Inside a robot's wrist, this pinion takes torque from a long shaft and drives a 54-tooth wheel of module 0.8 with a profile shift of −0.4, on 26.4 mm centres. Measure forward from the rear face of its rear bearing. That bearing is 15 × 24 × 5 mm; the wheel's teeth lie at 42 to 50 mm, and a 6 × 19 × 6 mm bearing sits at 52 to 58. The shaft comes from behind, 9.97 mm in diameter, ends at −9 mm and has a 3 mm cross hole at −16. Peak torque is 3.3 N m and speed reaches 1,400 rpm, in grease. The room round the teeth is 21 mm across. Two go into each robot, 2,400 a year.

A 4.5:1 step on these centres needs 12 teeth. So few would be undercut, so they get a profile shift of +0.4, which matches the wheel's −0.4. The tips come to 11.8 mm, well inside the room.

Pinion, journals and coupling are one piece of 16MnCr5, turned from bar, hobbed, case hardened and then ground on the bearing seats. A separate pinion would need a key in a root circle of only 8.2 mm. Behind the teeth the shaft is 8 mm, just under the root, so the hob runs out freely. The teeth are 11 mm long and overlap the wheel at both ends.

The rear end is a 14.95 mm sleeve with a 10 mm bore, 15.5 mm deep, for the drive shaft. A 3 mm cross hole takes a pin. At 3.3 N m each of its two shear planes carries 3.3 / 0.010 = 330 N. The 17 mm collar locates the rear bearing.

The part in CadQuery (millimetres):

```python
"""Input pinion. z points forward from the wrist's centre; the rear face of the rear bearing lies at z = -128."""

import math
import cadquery as cq

LEAD_IN = 0.5
SNUG = 0.01


def polar(r, angle):
    return r * math.cos(math.radians(angle)), r * math.sin(math.radians(angle))


WRIST_SPUR = (0.8, 12, 54, 0.4)
WRIST_BACKLASH = 0.03
WRIST_FLOOR = -76
COUPLING = (-152, -137)
INPUT_BEARING = (-128, -123)
INPUT_PINION = [
    (14.95, COUPLING[0], INPUT_BEARING[0], "<Z"),
    (15 + SNUG / 2, *INPUT_BEARING, None),
    (17, INPUT_BEARING[1], -102, "|Z"),
    (8, -102, WRIST_FLOOR, ">Z"),
    (6 + SNUG / 2, WRIST_FLOOR, WRIST_FLOOR + 6, ">Z"),
]
INPUT_TEETH = (WRIST_FLOOR - 12, WRIST_FLOOR - 1)
CROSS_PIN_Z = -144


def seat(body, d, z0, z1):
    """A fitted bore with a lead-in at its mouth, z0."""
    bore = cq.Workplane("XY", origin=(0, 0, z0)).circle(d / 2).extrude(z1 - z0)
    return body.cut(bore).faces("<Z").edges(cq.selectors.RadiusNthSelector(0)).chamfer(LEAD_IN)


def turned(steps, edge=LEAD_IN):
    """A body of steps (diameter, from, to, chamfered ends) about z."""
    body = cq.Workplane("XY")
    for d, z0, z1, ends in steps:
        step = cq.Workplane("XY", origin=(0, 0, z0)).circle(d / 2).extrude(z1 - z0)
        if ends:
            step = step.faces(ends).edges().chamfer(edge)
        body = body.union(step)
    return body


def half_tooth(r, module, count, shift, backlash):
    """Half the angle, in degrees, that a 20 degree involute tooth takes at radius r."""
    pressure = math.radians(20)
    roll = math.acos(min(1, module * count / 2 * math.cos(pressure) / r))
    at_pitch = (math.pi / 2 + 2 * shift * math.tan(pressure) - backlash / module) / count
    return math.degrees(at_pitch + math.tan(pressure) - pressure - math.tan(roll) + roll)


def teeth(module, count, shift, z0, z1, backlash):
    """A rim of spur teeth, the first of them on +x."""
    root, tip = (module * (count / 2 + shift + k) for k in (-1.25, 1))
    base = module * count / 2 * math.cos(math.radians(20))
    middle = 0.6 * base + 0.4 * tip
    at_base, at_middle, at_tip = (half_tooth(r, module, count, shift, backlash) for r in (base, middle, tip))

    rim = cq.Workplane("XY", origin=(0, 0, z0)).moveTo(*polar(root, -at_base))
    for k in range(count):
        a = 360 * k / count
        rim = (
            rim.lineTo(*polar(base, a - at_base))
            .threePointArc(polar(middle, a - at_middle), polar(tip, a - at_tip))
            .threePointArc(polar(tip, a), polar(tip, a + at_tip))
            .threePointArc(polar(middle, a + at_middle), polar(base, a + at_base))
            .lineTo(*polar(root, a + at_base))
        )
        if k < count - 1:
            rim = rim.lineTo(*polar(root, a + 360 / count - at_base))
    return rim.close().extrude(z1 - z0)


def make_input_pinion():
    module, count, _, shift = WRIST_SPUR
    gear = turned(INPUT_PINION, edge=0.3)
    gear = seat(gear, 10, COUPLING[0], COUPLING[1] + 0.5)
    cross_pin = cq.Workplane("YZ", origin=(0, 0, CROSS_PIN_Z)).circle(3 / 2).extrude(9, both=True)
    return gear.cut(cross_pin).union(teeth(module, count, shift, *INPUT_TEETH, WRIST_BACKLASH))


result = make_input_pinion()
```
